We need a brace between a robot's main rib and an upright plate that holds one end of a pivot pin. Take the foot of the rib's outer face as datum, x outward, z up from the chassis plate.

- The rib stands at x = 0 and is 74 mm high. A cross rib, 54 mm high, meets its other side close to the brace's line.
- The upright's near face is at x = 56.5; its middle is at x = 61.3.
- The pin's 20 mm bore runs along x at z = 34. The pin comes 1 mm through the upright toward the rib.
- The chassis plate is 7.94 mm thick, with a slot at x = 28.3, 40.4 mm long in x and 8.3 mm wide.

The pin pushes the upright upward with up to 2.7 kN. All these neighbours are steel. Dry hall; 400 a year.

The brace is a short cantilever: 2.7 kN acts 61.3 mm from the rib, so the root sees 165 N m. Its neighbours are welded steel plates, so it is S235 plate too, laser-cut and flat, 7.94 mm thick to suit the slot.

At the rib it is 54 mm high, level with the cross rib behind, which takes the load on. That section has 7.94 × 54² / 6 = 3,860 mm³ and bears 43 MPa, with no help counted from the chassis plate. The moment falls toward the upright, so the top edge slopes down to 18 mm there. The stress stays near 40 MPa along most of the slope, and the tip ends 6 mm below the pin's bore, clear of the pin's end.

A tab of 40 × 6 mm drops into the slot and places the piece for welding. It is shallower than the plate, so nothing sticks out below. The upper corner is rounded to 10 mm.

The model, in FreeCAD:

```python
"""Outrigger, drawn flat: x points outward from the rib's face, y is the height above the chassis plate (the brief's z), and z = 0 is the middle of its thickness."""

import FreeCAD as App
import Part
from FreeCAD import Vector

PLATE = 7.94
THICK = 9.53
RIB_Y = 135
RIB_TAB = (40, 6)
CROSS_H = 54
OUTRIGGER_TIP = 18
CARRIER_Y = 255
BOSS_ENDS = (-44, 16)
PIN_PLAY = 0.5
BUSH_FLANGE = (30, 1.5)
CHEEKS = BOSS_ENDS[0] - BUSH_FLANGE[1] - PIN_PLAY - THICK, BOSS_ENDS[1] + BUSH_FLANGE[1] + PIN_PLAY  # their inner faces
OUTRIGGER_L = CARRIER_Y + CHEEKS[0] - RIB_Y - PLATE

tab_start = (OUTRIGGER_L - RIB_TAB[0]) / 2
tab_end = (OUTRIGGER_L + RIB_TAB[0]) / 2
corners = [
    (0, 0),
    (tab_start, 0),
    (tab_start, -RIB_TAB[1]),
    (tab_end, -RIB_TAB[1]),
    (tab_end, 0),
    (OUTRIGGER_L, 0),
    (OUTRIGGER_L, OUTRIGGER_TIP),
    (15, CROSS_H),
    (0, CROSS_H),
]
points = [Vector(x, y, -PLATE / 2) for x, y in corners]
outline = Part.makePolygon(points + [points[0]])
outrigger = Part.Face(outline).extrude(Vector(0, 0, PLATE))

# the corner where the top edge starts to slope down to the tip
bend = [e for e in outrigger.Edges if e.CenterOfMass.distanceToPoint(Vector(15, CROSS_H, 0)) < 0.01]
outrigger = outrigger.makeFillet(10, bend)

result = outrigger
Part.show(result)
```
